A log grapple's jaw turns on a 70 mm pivot pin, which is the datum here: x points to the other jaw, y up. This part links that pivot to a 60 mm drive pin at (−118, 60) and to the jaw's cross beam, a 300 × 100 mm hollow section with 24 mm corners. The beam is centred at (81, −180), and its long side falls 18° toward +x. With the jaw shut, the frame's floor plate reaches to about (92, −80) and must stay clear. The drive pin loads the part with up to an estimated 410 kN when a log wedges against one jaw. In one of its four places no pivot pin reaches it, and the beam takes the force. The pin holes of a jaw must line up once it is assembled. We need 1,200 a year.

The forces of the pins lie in one plane, so a flat 20 mm plate carries them, laser cut in one outline. The drive pin's eye has a 62 mm radius. Across it 410,000 / ((124 − 60) × 20) = 320 MPa, too near the yield of S355, so the plate is wear steel of 450 HB. The pivot's eye has a 69 mm radius.

The plate closes right round the beam with a band 15 to 18 mm wide, so it can be welded all round instead of hanging on one edge. The slot has 3.4 mm of play along the beam's long side and 1.9 mm across, for the tolerance of rolled section.

Between pivot and beam the edge is hollowed to a 60 mm radius. That clears the floor plate by about 5 mm and avoids a sharp corner at the root. The pin holes are bored to 70 and 60 mm through the whole jaw after welding, which lines them up. A plate cut to those sizes would leave nothing to bore, so the laser cuts the holes at 64 and 54 mm, which leaves 3 mm all round. The jaw's other plates, and the sleeves, rings and collars that are bored with them, need the same 3 mm, which is asked of their designers.

CAD program (CadQuery, mm):

```python
"""Cylinder lug."""

from math import acos, atan2, cos, degrees, hypot, radians, sin
import cadquery as cq

CYLINDER_PIN = (-118, 60)  # x, y of the drive pin
PIVOT_D, PIN_D = 70, 60  # as bored after welding
BORING = 3  # left all round the pin holes for that
WELD_GAP, BEAM_PLAY = 0.2, (3, 1.5)  # a beam lies in one corner of its slots, with play for its 1% toward the other
KEEL_SLOPE = 18
LUG_T = 20
BEAM_W = 300
BEAM_H = 100
BEAM_R = 24
BEAM_AT = (81, -180)
LUG_EYE_R, LUG_PIVOT_R, LUG_BAND, LUG_ROOT = 62, 69, 18, (2, 148, 60)  # band and root


def polar(circle, angle):
    x, y, r = circle
    return x + r * cos(radians(angle)), y + r * sin(radians(angle))


def belt(wheels):
    """The outline inside a belt that runs anticlockwise round circles (x, y, radius); a negative radius is a hollow, 0 a corner."""
    runs = []
    for a, b in zip(wheels, wheels[1:] + wheels[:1]):
        out = degrees(atan2(b[1] - a[1], b[0] - a[0]) - acos((a[2] - b[2]) / hypot(b[0] - a[0], b[1] - a[1])))
        runs.append((polar(a, out), polar(b, out)))
    outline = cq.Workplane("XY").moveTo(*runs[0][0])
    for (_, end), (following, _) in zip(runs, runs[1:] + runs[:1]):
        outline = outline.lineTo(*end)
        if hypot(following[0] - end[0], following[1] - end[1]) > 1e-6:
            outline = outline.tangentArcPoint(following, relative=False)
    return outline.close()


BEAM_PLACE = cq.Location((*BEAM_AT, 0), (0, 0, 1), -KEEL_SLOPE)


def on_beam(a, b, r):
    x, y, _ = (BEAM_PLACE * cq.Location((a, b, 0))).toTuple()[0]
    return x, y, r


a, b, band = BEAM_W / 2 - BEAM_R, BEAM_H / 2 - BEAM_R, BEAM_R + LUG_BAND
wheels = [on_beam(-a, -b, band), on_beam(a, -b, band), on_beam(a, b, band)]
wheels += [on_beam(LUG_ROOT[0], LUG_ROOT[1], -LUG_ROOT[2])]
wheels += [(0, 0, LUG_PIVOT_R), (*CYLINDER_PIN, LUG_EYE_R)]

beam_slot = (
    cq.Workplane(cq.Plane(BEAM_PLACE))
    .center(BEAM_PLAY[0] / 2, -BEAM_PLAY[1] / 2)
    .rect(BEAM_W + 2 * WELD_GAP + BEAM_PLAY[0], BEAM_H + 2 * WELD_GAP + BEAM_PLAY[1])
    .extrude(LUG_T)
    .edges("|Z")
    .fillet(BEAM_R + WELD_GAP)
)

lug = (
    belt(wheels)
    .moveTo(0, 0)
    .circle(PIVOT_D / 2 - BORING)
    .moveTo(*CYLINDER_PIN)
    .circle(PIN_D / 2 - BORING)
    .extrude(LUG_T)
    .cut(beam_slot)
)

result = lug
```
